Design the rotor of a small water-jet pump. It turns at 6,000 rpm, clockwise seen from astern, and sometimes backwards. The motor gives 1.6 N m, 2.3 N m at peak; thrust reaches 230 N. The pump calculation asks for three blades of 58 mm pitch.

Measured aft along the axis: the space runs from 117 to 148 mm, in an 80 mm bore. The fixed hub ahead is 34 mm across, the one astern 29 mm. A knurled stainless sleeve belongs to this piece and takes the shaft. It is 12 mm across from 119 to 145, with a head of 15 mm up to 125.5. A cross pin, 3 mm thick and 22 mm long, drives the sleeve at 122 mm; it must not be able to slide out. An M6 nut on a 12 mm washer bears on the sleeve's aft end, at 145 mm, and clamps it on the shaft.

Sea water with sand and weed. 1,000 of this hand are needed a year.

Three helical blades at 1,000 a year call for a mould, in glass-filled nylon, which doesn't corrode. The nylon is moulded over the sleeve, so metal takes pin and nut.

Each blade wraps 100 degrees out of its 120. Seen along the axis the blades don't overlap, and a plain two-part mould can open. Its parting steps back between blades on faces that lean 4 degrees, and the hub falls away on both sides of each blade for draft.

The tips run at 39.5 mm radius, a 0.5 mm gap. The blades are 4 mm thick at mid-root, measured along the axis, and about 2 mm at the tip, with R1.3 at the root. At peak a blade carries some 80 N about 14 mm out from the hub, roughly 35 MPa at the root.

The hub is hollow, with walls of about 3 mm, so that it cools evenly. Its skirt surrounds the pin's ends with about 1 mm to spare and keeps the pin in.

CAD program (FreeCAD, mm):

```python
"""Starboard impeller."""

import math
import FreeCAD as App
import Part
from FreeCAD import Vector

HUB_D, HUB_FROM, HUB_TO = 30, 119, 145
SLEEVE_D = 12
SLEEVE_HEAD = (15, 6.5)
BORE_D, TIP_GAP, BLADES, BLADE_PITCH, BLADE_WRAP = 80, 0.5, 3, 58, 100
DRAFT, SHUT_OFF = 1, 4  # degrees: on walls, and where a mould's halves shut on each other
CORNER_R = 1.3
X, Z = Vector(1, 0, 0), Vector(0, 0, 1)


def profile(*points):
    """The half section (r, z) of a round piece."""
    corners = [Vector(r, 0, z) for r, z in points]
    return Part.Face(Part.makePolygon(corners + corners[:1]))


def lean(height, angle=DRAFT):
    return height * math.tan(math.radians(angle))


SIDES = (1, -1)


def blade_plane(angle, hand):
    """The radial plane at that angle, with its origin on the axis, level with the blade's helix."""
    level = (HUB_FROM + HUB_TO) / 2 + hand * BLADE_PITCH * angle / 360
    return App.Placement(Vector(0, 0, level), App.Rotation(Z, angle) * App.Rotation(X, 90))


def section(plane, *points):
    """A closed wire through points (x, y) of the plane."""
    corners = [plane.multVec(Vector(x, y, 0)) for x, y in points]
    return Part.makePolygon(corners + corners[:1])


def sector_ends(hand):
    """The two planes that bound a blade's share of the hub, in the gaps to its neighbours. They face it, and lean for the mould's shut-off."""
    return [App.Placement(Vector(0, 0, (HUB_FROM + HUB_TO) / 2),
                          App.Rotation(Z, s * 180 / BLADES) * App.Rotation(X, s * 90 + hand * SHUT_OFF))
            for s in SIDES]


hand = 1

hub, tip, web, length = HUB_D / 2, BORE_D / 2 - TIP_GAP, HUB_TO - 3, HUB_TO - HUB_FROM
sleeve, head = SLEEVE_D / 2, HUB_FROM + SLEEVE_HEAD[1]
middle = (HUB_FROM + HUB_TO) / 2

sections = []
for k in range(-4, 5):
    full = 1 - (k / 4) ** 2
    root, edge = 0.7 + 1.3 * full, 0.55 + 0.55 * full
    sections.append(section(blade_plane(k * BLADE_WRAP / 8, hand),
                            (hub - 1, -root), (tip + 1, -edge), (tip + 1, edge), (hub - 1, root)))
blade = Part.makeLoft(sections, True, False, False, 8)

sections = []
for k in range(-5, 6):  # the hub falls away to both sides of each blade, for draft
    sections.append(section(blade_plane(k * 45 / BLADES, hand),
                            (hub - 2, -length - 2), (hub - lean(length + 2, 0.7), -length - 2), (hub, 0),
                            (hub - lean(length + 2, 0.7), length + 2), (hub - 2, length + 2)))
blade = blade.fuse(Part.makeLoft(sections, True, False, False, 8)).removeSplitter()

# the two long seams between blade and hub
seams = [e for e in blade.Edges
         if e.Length > 20 and e.BoundBox.XMax < hub + 5
         and all(abs(v.Z - middle) < 10 for v in e.Vertexes)]
blade = blade.makeFillet(CORNER_R, seams)

# turned so that the cylinder's seam is clear of the blade
envelope = Part.makeCylinder(tip, length, Vector(0, 0, HUB_FROM)).rotated(Vector(0, 0, 0), Z, 180)
blade = blade.common(envelope)
for end in sector_ends(hand):
    half = Part.makeBox(2 * BORE_D, 2 * BORE_D, BORE_D, Vector(-BORE_D, -BORE_D, 0))
    blade = blade.common(half.transformed(end.toMatrix()))

wheel = profile((sleeve, head), (sleeve + 2.5, head), (sleeve + 2.8, web), (hub - 3, web),
                (hub - 2.7, HUB_FROM), (hub - 0.8, HUB_FROM), (hub - 0.8, HUB_TO),
                (sleeve, HUB_TO)).revolve(Vector(0, 0, 0), Z, 360)
wheel = wheel.makeFillet(CORNER_R, [e for e in wheel.Edges
                                    if abs(e.BoundBox.ZMin - web) < 0.01 and abs(e.BoundBox.ZMax - web) < 0.01])
wheel = wheel.multiFuse([blade.rotated(Vector(0, 0, 0), Z, i * 360 / BLADES) for i in range(BLADES)])

result = wheel.removeSplitter()
Part.show(result)
```
